The deck is the top of a small tracked washing robot's chassis. It closes the chassis and carries its boxes and fittings. Datum: deck centre, x across, y along.

- Lies between side walls 394 mm apart; up to 700 mm long.
- Rests on cross bars 25 mm wide at y ±155 and ±325. The outer two have M4 threads at x 0 and ±130.
- Four legs, M8 from below, at (±155, ±155).
- Control box, body 210 x 150 with corners of radius 10, hangs through the centre: M4 screws at x 0, ±111, y ±86.
- Battery tub, body 250 x 110 with corners of radius 4, hangs at y -240: M4 screws at x ±107, y -240 ±62. Nothing below can be reached once the chassis is closed.
- A 22 mm switch and a 22 mm charging socket at (±56, 290), M16 water fitting at (0, 118), 18 mm grommet at (-130, -116).
- Stop screws press with up to 230 N at (±175, ±325); 20 mm buffers stand at (±175, ±231).
- Outdoors, wet. 40 a year.

The highest loads land on cross bars: the legs at y ±155, the stop screws at ±325. The sheet itself holds the two boxes, the buffers and some fittings, so 1.5 mm of 5052-H32 will do, at about 0.83 kg. It is a flat laser-cut blank, anodised against the wet, with no bends.

The blank is 393.4 x 680 mm, which leaves 0.3 mm to each wall. The two openings are 1 mm larger than the bodies that hang in them, 211 x 151 and 251 x 111 mm. The strip of 109 mm between them leaves room for the cross bar.

The ten box and tub screws come from above and their nuts cannot be held from below. Their holes are therefore 5.4 mm, for clinch nuts pressed in before assembly. Legs get 9 mm holes and the bar screws 4.5 mm, so that the threads in the bars set the position.

The model, in build123d:

```python
"""Deck."""

from functools import cache
from build123d import *

SIDES = (-1, 1)


def mirrored(x, y):
    return [(a * x, b * y) for b in SIDES for a in SIDES]


SHEET = 1.5
CLEAR = {3: 3.4, 4: 4.5, 5: 5.5, 6: 6.6, 8: 9}
CLINCH_HOLE = 5.4
BODY_X = 197
BODY_Y = 340
POST = 155
END_BAR_Y = 325
DECK_SCREWS_X = (-130, 0, 130)
GROMMET_HOLE = 18
GLAND_HOLE = 16.3
TEE_Y, SWITCH_X, SWITCH_Y, SWITCH_HOLE = 118, 56, 290, 22.3
CONDUIT_X = -130
CONDUIT_FOOT_Y = -116
CONDUIT_FOOT = (CONDUIT_X, CONDUIT_FOOT_Y)
BOX_L = 210
BOX_W = 150
BOX_SCREWS = [(x, s * (BOX_W / 2 + 11)) for s in SIDES for x in (-BOX_L / 2 - 6, 0, BOX_L / 2 + 6)]
BAY_Y = -240
BAY_L = 250
BAY_W = 110
BAY_SCREWS = mirrored(BAY_L / 2 - 18, BAY_W / 2 + 7)


def holes(diameter, points):
    with Locations(*points):
        Circle(diameter / 2, mode=Mode.SUBTRACT)


def windows(width, height, corner, points):
    with Locations(*points):
        RectangleRounded(width, height, corner, mode=Mode.SUBTRACT)


DECK_SCREWS = [(x, s * END_BAR_Y) for s in SIDES for x in DECK_SCREWS_X]
DECK_NUTS = BOX_SCREWS + [(x, BAY_Y + y) for x, y in BAY_SCREWS]


@cache
def make_deck():
    with BuildPart() as part:
        with BuildSketch():
            RectangleRounded(2 * BODY_X - 0.6, 2 * BODY_Y, 3)
            windows(BOX_L + 1, BOX_W + 1, 10, [(0, 0)])
            windows(BAY_L + 1, BAY_W + 1, 4, [(0, BAY_Y)])
            holes(CLINCH_HOLE, DECK_NUTS)
            holes(CLEAR[8], mirrored(POST, POST))
            holes(CLEAR[4], DECK_SCREWS)
            holes(SWITCH_HOLE, [(s * SWITCH_X, SWITCH_Y) for s in SIDES])
            holes(GLAND_HOLE, [(0, TEE_Y)])
            holes(GROMMET_HOLE, [CONDUIT_FOOT])
        extrude(amount=SHEET)
    return part.part


result = make_deck()
```
